A toy crawler needs an endless track, two per toy and 40 a year.

It runs round two wheels with axles 46 mm apart. Take the middle plane of their grooves as datum. Each rim has a radius of 13.8 mm and twelve grooves across it, each 8.6 long, 1.7 deep, 4.6 wide at the mouth and 2.2 at the foot. They are spaced for hinges on a circle of 16.6 mm radius. The track is slid on sideways, already closed, and a ring of the rim's radius then shuts the outer ends of the grooves and keeps it on. The toy's body comes within 10 mm of the datum plane on the inner side.

The pull at a stall is about 6 N. The toy weighs up to 450 g and also turns on the spot, so the track scrubs sideways on hard floors and thin rugs. It must roll with very little drag, as the motor is small. Slack matters: a loop several millimetres too long would hang off the wheels.

On the hinge circle the grooves are 2 × 16.6 × sin 15° = 8.6 mm apart. Twelve of these steps round the wheels plus two straight runs is 12 × 8.6 + 2 × 46 = 195.2 mm. With 23 links of 8.5 mm the loop is 195.5 mm. At most 0.3 mm is spare, and this and the play in the hinges let the upper run sag.

Hinges printed with their pins in place would need about 0.3 mm of play each, 7 mm in all. So the links have plain 1.8 mm holes for loose 1.75 mm pins, and total play is 1.2 mm. Each pin is glued in one outermost knuckle, so that it can't work out sideways, and is free in the others.

PA12 from powder needs no supports between the knuckles, and it is tough enough for scrubbing. The whole loop is sintered at once, on edge, with 0.5 mm gaps. One sprue per hinge, 0.3 mm at its neck, keeps the links in line until the holes are cleared and pinned. Then it is snapped by hand.

Each link is 19.5 mm wide and 4.4 mm thick, with three knuckles at one end and two at the other. Its lug is 8 mm wide and 1.4 mm high and tapers to 0.6 mm, so that it swings into its groove freely.

CAD program (FreeCAD, mm):

```python
"""Track. 23 links, printed as a loop and 0.5 apart but for their sprues, which are snapped once the hinges are drilled and pinned."""

import math
import FreeCAD as App
import Part
from FreeCAD import Vector


def polar(r, angle, origin=(0, 0)):
    return origin[0] + r * math.cos(math.radians(angle)), origin[1] + r * math.sin(math.radians(angle))


def heading(a, b):
    return math.degrees(math.atan2(b[1] - a[1], b[0] - a[0]))


def corner_angle(a, b, opposite):
    return math.degrees(math.acos((a**2 + b**2 - opposite**2) / (2 * a * b)))


SIDES = (-1, 1)  # left, right
LEAD_IN = 0.4
LINK_PITCH = 8.5
LINK_T = 4.4
TRACK_W = 19.5
KNUCKLE_W, HINGE_GAP = 4.5, 0.5
HINGE_BORE = 1.8
SPRUE_ROOT, SPRUE_NECK = 0.8, 0.3  # holds each link in line until it is pinned, and snaps at 4 N mm
LUG_L = 3
LUG_W = 8
LUG_H = 1.4
LUG_TIP = 0.6
POCKETS, GROUND_LINKS, WHEELBASE = 12, 5, 46
POCKET_PITCH = LINK_PITCH + 0.1  # longer than a taut link, so that each lug enters unloaded
PIN_R = POCKET_PITCH / 2 / math.sin(math.pi / POCKETS)
LINK_TURN = 2 * math.degrees(math.asin(LINK_PITCH / 2 / PIN_R))
RUN_SHORT = (WHEELBASE - GROUND_LINKS * LINK_PITCH) / 2
FIRST_PIN = corner_angle(math.hypot(RUN_SHORT, PIN_R), PIN_R, LINK_PITCH) + heading((0, 0), (-RUN_SHORT, -PIN_R))


def lug_outline(length, width, y):
    x, z = length / 2, width / 2
    return Part.makePolygon([Vector(-x, y, -z), Vector(x, y, -z), Vector(x, y, z), Vector(-x, y, z), Vector(-x, y, -z)])


def track_link():
    """Three knuckles at -x, two knuckles at +x; the tread faces -y."""
    notch, end = LINK_T + 2 * HINGE_GAP, LINK_PITCH / 2
    r, z = LINK_T / 2, -TRACK_W / 2
    outline = Part.Wire([
        Part.LineSegment(Vector(-end, -r, z), Vector(end, -r, z)).toShape(),
        Part.Arc(Vector(end, -r, z), Vector(end + r, 0, z), Vector(end, r, z)).toShape(),
        Part.LineSegment(Vector(end, r, z), Vector(-end, r, z)).toShape(),
        Part.Arc(Vector(-end, r, z), Vector(-end - r, 0, z), Vector(-end, -r, z)).toShape(),
    ])
    link = Part.Face(outline).extrude(Vector(0, 0, TRACK_W))

    notch_w = KNUCKLE_W + HINGE_GAP
    for x, k in [(-end, -1), (-end, 1), (end, -2), (end, 0), (end, 2)]:
        corner = Vector(x - notch / 2, -LINK_T, k * KNUCKLE_W - notch_w / 2)
        link = link.cut(Part.makeBox(notch, 2 * LINK_T, notch_w, corner))
    for s in SIDES:
        link = link.cut(Part.makeCylinder(HINGE_BORE / 2, TRACK_W + 2, Vector(s * end, 0, z - 1)))

    sprue = Part.makeCone(SPRUE_ROOT / 2, SPRUE_NECK / 2, HINGE_GAP + 0.02, Vector(end - notch / 2, 0, 0), Vector(1, 0, 0))
    lug = Part.makeLoft([
        lug_outline(LUG_L, LUG_W, LINK_T / 2),
        lug_outline(LUG_TIP, LUG_W - 2 * LEAD_IN, LINK_T / 2 + LUG_H),
    ], True)
    return link.fuse(sprue).fuse(lug).removeSplitter()


def hinge_points():
    """The hinges round one loop, from its middle: along the floor, round a wheel, and back through the sagging top run."""
    half = [((k + 0.5) * LINK_PITCH, -PIN_R) for k in range(GROUND_LINKS // 2 + 1)]
    half += [polar(PIN_R, FIRST_PIN + k * LINK_TURN, (WHEELBASE / 2, 0)) for k in range(POCKETS // 2 + 1)]
    sag = math.degrees(math.sqrt((2 - half[-1][0] / LINK_PITCH) / 5))
    half.append(polar(LINK_PITCH, 180 + 3 * sag, half[-1]))
    return half + [polar(LINK_PITCH, 180 + sag, half[-1])] + [(-x, y) for x, y in reversed(half)]


# Nylon powder and loose pins: pins printed in place fuse, or need a gap that leaves the loop 7 too long
points, link = hinge_points(), track_link()
links = []
for a, b in zip(points, points[1:] + points[:1]):
    middle = Vector((a[0] + b[0]) / 2, (a[1] + b[1]) / 2, 0)
    links.append(link.rotated(Vector(0, 0, 0), Vector(0, 0, 1), heading(a, b)).translated(middle))
track = links[0].multiFuse(links[1:]).removeSplitter()

result = track
Part.show(result)
```
